The 400 V main breaker of a street transformer sits in front of the steel tank wall. This part carries the breaker, its busbar posts and the posts of a touch guard. Positions (x, y) are in mm from the breaker's centre, y up.
- Wall: M8 studs at x -158 and 298, y -225 and 95.
- The 400 V busbars lie in one plane, their backs 84 mm from the wall.
- Breaker: about 3.7 kg, M5 screws at (±22.5, ±90). Its terminals are 37 mm above its base, which stands on a 3 mm insulating sheet.
- Busbar posts: 40 mm high, M8 screws from behind, at (-100, -230), (0, -230), (100, -230), (240, -230) and (240, 95).
- Guard posts: M8 screws from behind, at x -120 and 170, y -130 and 100.
- The loaded mount is put on the studs as a unit, and its nuts are tightened from the front.
- Damp outdoor cabinet, -45 to +40 °C.
- 300 a year.

Breaker and posts need one common face. The busbars lie 84 mm from the wall; less the 40 mm posts, or the 37 mm terminals and the 3 mm sheet, that face comes to 44 mm in both cases.

I fold it as a hat section from 3 mm S235. One blank gives the face, two sides and two feet, with all holes cut by laser in the flat. At 300 a year this needs no special tool. The finished part is zinc plated against damp.

The face is 423 mm wide and 400 mm high, enough for the outermost posts. Behind it 41 mm stay free for screw heads and the breaker's nuts, which are fitted before the unit goes on the wall. The sides stiffen the face's upright edges.

The feet turn outward, so their nuts can be reached from the front beside the loaded face. Their holes are 10 mm for M8 studs, to allow for the position of welded studs. The posts have 9 mm holes and the breaker 5.5 mm.

The part in CadQuery (millimetres):

```python
"""Breaker mount. Hat section on the tank wall; its origin lies on the wall, behind the breaker's centre."""

import cadquery as cq

SIDES = (-1, 1)
NUT_H = {4: 3.2, 5: 4.7, 6: 5.2, 8: 6.8, 10: 8.4, 12: 10.8, 16: 14.8, 20: 18, 30: 15}
CLEAR = {4: 4.5, 5: 5.5, 6: 6.6, 8: 9, 10: 11, 12: 13.5, 16: 18, 20: 21}
STUD_HOLE = 10
LV_XS = [235 + k * 120 for k in range(4)]
PORCELAIN_TOP = 56
CUSHION_T = 2
CAP_T = 8
CAP_OUT = PORCELAIN_TOP + CUSHION_T
BAR_OUT = CAP_OUT + CAP_T + NUT_H[20]
BREAKER_X, BREAKER_Z = LV_XS[1], 800
POLE_PITCH = 45
BREAKER_HOLES = 180
POST_H = 40
POST_ZS = (570, 895)
OUTLET_PITCH = 100
PANEL_X0, PANEL_X1, PANEL_Z0, PANEL_Z1, MOUNT_T, MOUNT_FOOT, MOUNT_STUD_X, MOUNT_STUD_Z = 215, 635, 535, 935, 3, 32, 18, 40
MOUNT_OUT = BAR_OUT - POST_H
MOUNT_STUDS = [(x, z) for x in (PANEL_X0 - MOUNT_STUD_X, PANEL_X1 + MOUNT_STUD_X) for z in (PANEL_Z0 + MOUNT_STUD_Z, PANEL_Z1 - MOUNT_STUD_Z)]
POSTS = [(BREAKER_X + k * OUTLET_PITCH, POST_ZS[0]) for k in (-1, 0, 1)] + [(LV_XS[3], z) for z in POST_ZS]
BREAKER_SCREWS = [(a * POLE_PITCH / 2, b * BREAKER_HOLES / 2) for a in SIDES for b in SIDES]
SHIELD_POSTS = [(x, z) for x in (235, 525) for z in (670, 900)]

m, x0, x1 = MOUNT_T / 2, PANEL_X0 - BREAKER_X, PANEL_X1 - BREAKER_X
section = [
    (x0 - MOUNT_FOOT, 0),
    (x0 + m, 0),
    (x0 + m, MOUNT_OUT - MOUNT_T),
    (x1 - m, MOUNT_OUT - MOUNT_T),
    (x1 - m, 0),
    (x1 + MOUNT_FOOT, 0),
    (x1 + MOUNT_FOOT, MOUNT_T),
    (x1 + m, MOUNT_T),
    (x1 + m, MOUNT_OUT),
    (x0 - m, MOUNT_OUT),
    (x0 - m, MOUNT_T),
    (x0 - MOUNT_FOOT, MOUNT_T),
]

# Hat section, with the insides of the bends rounded before the outsides
mount = (
    cq.Workplane("XZ", origin=(0, PANEL_Z1 - BREAKER_Z, 0))
    .polyline(section)
    .close()
    .extrude(PANEL_Z1 - PANEL_Z0)
    .edges("|Y and (not (<X or >X or <Z or >Z))")
    .fillet(MOUNT_T)
    .edges("|Y and (<Z or >Z) and (not (<X or >X))")
    .fillet(2 * MOUNT_T)
)

# Holes for the mounting studs, the posts and the breaker's screws
front = cq.Workplane("XY", origin=(0, 0, MOUNT_OUT))
mount = (
    mount.copyWorkplane(front)
    .pushPoints([(x - BREAKER_X, z - BREAKER_Z) for x, z in MOUNT_STUDS])
    .hole(STUD_HOLE)
    .copyWorkplane(front)
    .pushPoints([(x - BREAKER_X, z - BREAKER_Z) for x, z in POSTS + SHIELD_POSTS])
    .hole(CLEAR[8])
    .copyWorkplane(front)
    .pushPoints(BREAKER_SCREWS)
    .hole(CLEAR[5])
)

result = mount
```
